- Job: a fixed axle for the middle gear pair in a turntable drive.
- Below it: a 6 mm aluminium plate with an 8 mm hole, its top at z = 0. There is room for a nut underneath.
- On it: a gear pair with an 8 mm bore, 29.5 mm long, whose lower end must run 1.5 mm above the plate. A DIN 6799 clip, size 6, keeps it on.
- Above it: the turntable, at z = 36.
- Loads when the drive stalls: 150 N sideways at z = 25 and 34 N at z = 12.5.
- Speed: 22 rpm, greased, indoors.
- 400 a year.

The gears load this axle like a cantilever, so it must stand square and not work loose. A 14 mm collar sits on the plate, a 7.98 mm spigot centres it in the hole, and an M6 stud, reaching 8 mm below the plate, takes the nut.

The nut must not go on bare. Its face can be as small as 8.9 mm across, which leaves only 12 mm² of contact round the 8 mm hole. At 3 kN of preload that is 250 MPa, about the yield of the aluminium, so the nut would sink in and slacken. So an M6 washer, 12 mm across and 1.6 mm thick, goes under it and spreads the preload over 63 mm², at 48 MPa. Thread lock on the stud keeps the nut from turning. Washer and nut take 6.8 mm of the stud's 8 mm.

The collar is 1.5 mm thick, which sets the gears' height without a washer. The journal is 7.96 mm, leaving 0.04 mm of play in the bore. The clip groove starts at z = 31.3, so the pair has at least 0.3 mm of end float.

Bending just above the collar is at most 150 × 23.5 + 34 × 11 = 3,900 N mm. On a 7.96 mm section that is 79 MPa, well below the yield of stainless 303.

All diameters share one axis, so it is turned from bar. 303 cuts freely, and passivation is the only finish.

The part in build123d (millimetres):

```python
"""Idler axle."""

from build123d import *

LEAD_IN = 0.5
DRIVE_T = 6
AXLE_D = 8
AXLE_PLAY = 0.04
AXLE_COLLAR = (14, 1.5)
AXLE_TOP = 33.5
AXLE_STUD = 14  # through the plate, then an M6 washer and nut, with thread lock
CLIP_D = 6
CLIP_GROOVE = 0.8
HUB_L = 7
WHEEL_W = 8
IDLER_NECK = 2.5
IDLER_W = 12
IDLER_L = HUB_L + WHEEL_W + IDLER_NECK + IDLER_W
CLIP_Z = AXLE_COLLAR[1] + IDLER_L + 0.3


def outline(corners):
    """A polygon; a third number rounds that corner."""
    if sum(a[0] * b[1] - b[0] * a[1] for a, b in zip(corners, [*corners[1:], corners[0]])) < 0:
        corners = corners[::-1]
    with BuildSketch() as sketch:
        Polygon(*[c[:2] for c in corners], align=None)
        for c in corners:
            if len(c) > 2 and c[2]:
                fillet(sketch.vertices().sort_by_distance((c[0], c[1], 0))[0], c[2])
    return sketch.sketch


def turned(profile, mode=Mode.ADD):
    """Revolves (radius, z) corners about z."""
    revolve(Plane.XZ * outline(profile), Axis.Z, mode=mode)


def axle_profile():
    """The M6 stud up to the collar, and the collar up to the journal's end."""
    journal, spigot, collar, rise, c = (AXLE_D - AXLE_PLAY) / 2, AXLE_D / 2 - 0.01, AXLE_COLLAR[0] / 2, AXLE_COLLAR[1], LEAD_IN
    return ([(2.2, -AXLE_STUD), (3, 0.8 - AXLE_STUD), (3, 2 - DRIVE_T), (spigot - c, 2 - DRIVE_T), (spigot, 2 + c - DRIVE_T), (spigot, 0), (collar, 0)],
            [(collar, rise), (journal, rise), (journal, AXLE_TOP - c), (journal - c, AXLE_TOP)])


stud, upper = axle_profile()
with BuildPart() as part:
    turned([(0, -AXLE_STUD), *stud, *upper, (0, AXLE_TOP)])
    turned([(r, CLIP_Z + z) for r, z in ((CLIP_D / 2, 0), (AXLE_D, 0), (AXLE_D, CLIP_GROOVE), (CLIP_D / 2, CLIP_GROOVE))], Mode.SUBTRACT)

result = part.part
```
